- Turns a toy's wheel axle and limits its speed by dragging in grease.
- Datum: the axle's axis; x = 0 at the middle between two plastic walls at x ±12.3. The part also keeps the axle from wandering endwise.
- Drive: a 24-tooth wheel, module 0.5, profile shift -0.3, at 8.5 mm centres, from x -12.1 to -8.6. Beside it, up to x -4.4, a wheel of 4.5 mm tip radius. The ratio is 2.4.
- Axle: steel, 2 mm, knurled where it is gripped, with a 2.8 mm collar from x -0.4 to 0.4. The part is pushed on from the negative end.
- Brake: a fixed sleeve from x 0 to 12.3, bore 6.2 mm at its mouth, narrowing 0.6° a side; grease of 2 Pa s. Wanted drag: about 0.02 N mm s/rad.
- Torque up to 2.3 N mm.
- 100,000 a year.

The ratio gives 10 teeth. Such a small gear is undercut at the root, so I shift its profile by +0.3, which answers the mate's -0.3.

At 24.2 mm long the part nearly fills the 24.6 mm between the walls, and so sets the end play without washers. Acetal slides well against them.

Under the tooth roots there is only about 1 mm of plastic, and a press fit there could split it. The bore is loose under the teeth and grips only in the hub, 6.4 mm across or more, over 6 mm up to the collar.

The far half is the brake's rotor. A 5.8 mm diameter leaves a 0.2 mm film: 2π × 2 Pa s × (2.9 mm)³ × 12.1 mm / 0.2 mm is about 0.019 N mm s/rad. It tapers with the sleeve, so the film stays even. The mould parts at the hub's shoulder, which keeps a seam off the rotor.

The part in FreeCAD (millimetres):

```python
"""Pinion. It spans the motor from wall to wall, and so sets the axle's end play. Only the thick hub grips the knurl, up to the axle's collar; the far end is the brake's rotor.
The axle's axis is z here: z = 0 is the toothed end, at the brief's x = -12.1, and z points the way of its x."""

import math
import FreeCAD as App
import Part
from FreeCAD import Vector

DRAFT = 0.6
PLAY = 0.1  # a side, between mouldings
LEAD_IN = 0.3
PINION_TIGHT = 0.02
MODULE, BACKLASH, SHIFT, GEAR_FIT = 0.5, 0.12, 0.3, 0.1  # the fit on the diameter, at every journal of the gear train
PINION_TEETH = 10
AXLE_D = 2
AXLE_COLLAR = (2.8, 0.8)
CASE_HALF = 13.6
CASE_WALL = 1.3
END_PLAY = 0.2
CASE_INSIDE = CASE_HALF - CASE_WALL
PINION_FACE = 4.1
GEAR_START = END_PLAY - CASE_INSIDE
BRAKE_D = 5.8
PINION_HUB_D = (6.4, 6.8)
PINION_SEAT = 6


def slope(degrees):
    return math.tan(math.radians(degrees))


def gear_outline(teeth, shift=0):
    """A 20 degree involute spur gear with one tooth on +x."""
    pressure = math.radians(20)
    pitch = MODULE * teeth / 2
    base, root, tip = pitch * math.cos(pressure), pitch + MODULE * (shift - 1.25), pitch + MODULE * (shift + 1)
    half = (MODULE * (math.pi / 2 + 2 * shift * math.tan(pressure)) - BACKLASH / 2) / (2 * pitch)

    def flank(r, tooth, way):
        roll = math.acos(min(base / r, 1))
        angle = 2 * math.pi * tooth / teeth + way * (half + math.tan(pressure) - pressure - math.tan(roll) + roll)
        return Vector(r * math.cos(angle), r * math.sin(angle), 0)

    start = max(base, root)
    radii = (start, (2 * start + tip) / 3, tip)
    edges = []
    for k in range(teeth):
        if root < base:
            edges.append(Part.LineSegment(flank(root, k, -1), flank(base, k, -1)).toShape())
        edges.append(Part.Arc(*[flank(r, k, -1) for r in radii]).toShape())
        edges.append(Part.LineSegment(flank(tip, k, -1), flank(tip, k, 1)).toShape())
        edges.append(Part.Arc(*[flank(r, k, 1) for r in reversed(radii)]).toShape())
        if root < base:
            edges.append(Part.LineSegment(flank(base, k, 1), flank(root, k, 1)).toShape())
        edges.append(Part.LineSegment(flank(root, k, 1), flank(root, k + 1, -1)).toShape())
    return Part.Face(Part.Wire(edges))


def turned(*points):
    """A solid of revolution about z, from (radius, z) points."""
    corners = [Vector(r, 0, z) for r, z in points]
    profile = Part.Face(Part.makePolygon(corners + corners[:1]))
    return profile.revolve(Vector(0, 0, 0), Vector(0, 0, 1), 360)


middle, length = -GEAR_START, -2 * GEAR_START
collar, neck, rotor = middle - AXLE_COLLAR[1] / 2, AXLE_COLLAR[0] / 2 + 2 * PLAY, BRAKE_D / 2
seat, clear = (AXLE_D - PINION_TIGHT) / 2, (AXLE_D + GEAR_FIT) / 2

gear = gear_outline(PINION_TEETH, SHIFT).extrude(Vector(0, 0, PINION_FACE))
hub = turned((0, PINION_FACE), (PINION_HUB_D[0] / 2, PINION_FACE), (PINION_HUB_D[1] / 2, middle - 2 * END_PLAY), (rotor, middle - 2 * END_PLAY), (rotor, middle),
             (rotor - (middle - LEAD_IN) * slope(DRAFT), length - LEAD_IN), (rotor - middle * slope(DRAFT) - LEAD_IN, length), (0, length))
bore = turned((0, 0), (clear + PLAY / 2, 0), (clear, collar - PINION_SEAT), (seat, collar - PINION_SEAT), (seat, collar - PLAY), (seat + PLAY, collar),
              (neck, collar), (neck + (length - collar) * slope(DRAFT), length), (0, length))
pinion = gear.fuse(hub).removeSplitter().cut(bore).removeSplitter()

result = pinion
Part.show(result)
```
